A delta robot hangs by three M16 bolts under the open roof of a welded steel frame. Two of the bolts each need a member of their own, running from the front roof beam back to a cross member.

- The beam's inner face and the cross member's front face are 675 mm apart. The cross member is 50 mm high, and the tops are level.
- The bolt stands upright, 437.5 mm behind the beam's face, in a steel sleeve 31.8 mm across that passes through the member and is welded to it.
- An 80 × 50 mm brace butts on the outer side, 560 mm back.
- Load at the bolt: 2.1 kN, up or down, reversing in every cycle.
- On the outer side, an overrunning arm passes 30 mm from the bolt's line at the level of the member's underside, and 34 mm from it 8 mm higher up.
- 200 a year.

At worst the member bends like a beam that only rests on its ends: 2100 × 437.5 × 237.5 / 675 = 323 N m at the bolt. A box tube, 60 × 50, only needs sawing and drilling. Against bending for good, a 4 mm wall would do: at the hole, where 32 mm of the top and bottom walls is gone, the stress would be about 55 MPa, and S235 yields at 235.

The welds are the weak spot, because the load reverses. Once welded in, the sleeve carries stress across the hole, but with a 4 mm wall the full section would still see 29 MPa each way, a swing of 58 in every cycle. A weld like the sleeve's lasts for millions of cycles only up to a swing of about 50. A 4 mm tube would be about 15% over that. So the wall is 6 mm, which brings the swing down to about 43 MPa.

The arm sets the width. Half of 60 is 30 mm, and the tube's 8 mm corner draws the underside in further, so the arm passes. An 80 mm tube would reach 40 mm out and be hit. The height of 50 matches the cross member.

The 32 mm hole goes through both walls and gives the sleeve 0.2 mm of play for lining up before welding. Both ends get welded shut, so a 6 mm vent in the top wall, 25 mm from the front end, lets the hot air out.

The model, in FreeCAD:

```python
"""Hanger."""

import FreeCAD as App
import Part
from FreeCAD import Vector

FRAME = 1400
POST = 120
BAY = FRAME - 2 * POST
VENT, VENT_AT = 6, 25  # lets the air out of each closed tube while it is welded
MEMBER_WIDTH, MEMBER_HEIGHT, MEMBER_WALL, MEMBER_CORNER = 80, 50, 4, 8
HANGER_WIDTH = 60  # narrow, so that an arm which runs into its upper buffer stays clear of it
HANGER_WALL = 6  # the load reverses in every cycle, and 4 would overstress the sleeve's weld
MOUNT_RADIUS, MOUNT_HOLE = 185, 32  # three M16 at 120 degrees
ROBOT_Y = -50
CROSS_Y = ROBOT_Y + MOUNT_RADIUS
HANGER_LENGTH = BAY / 2 + CROSS_Y - MEMBER_WIDTH / 2
HANGER_HOLE_AT = BAY / 2 + ROBOT_Y - MOUNT_RADIUS / 2
DOWN = Vector(0, 0, -1)


def bore(diameter, depth, position):
    return Part.makeCylinder(diameter / 2, depth, position, DOWN)


def rounded_bar(length, width, height, corner):
    bar = Part.makeBox(length, width, height, Vector(0, -width / 2, -height / 2))
    long_edges = [e for e in bar.Edges if e.BoundBox.XLength > length / 2]
    return bar.makeFillet(corner, long_edges)


def box_tube(length, width, height, wall, corner):
    outside = rounded_bar(length, width, height, corner)
    inside = rounded_bar(length, width - 2 * wall, height - 2 * wall, corner - wall)
    return outside.cut(inside)


def roof_member(length, *holes_at, width=MEMBER_WIDTH, wall=MEMBER_WALL):
    member = box_tube(length, width, MEMBER_HEIGHT, wall, MEMBER_CORNER)
    for x in holes_at:
        member = member.cut(bore(MOUNT_HOLE, MEMBER_HEIGHT, Vector(x, 0, MEMBER_HEIGHT / 2)))
    return member.cut(bore(VENT, 2 * wall, Vector(VENT_AT, 0, MEMBER_HEIGHT / 2)))


result = roof_member(HANGER_LENGTH, HANGER_HOLE_AT, width=HANGER_WIDTH, wall=HANGER_WALL)
Part.show(result)
```
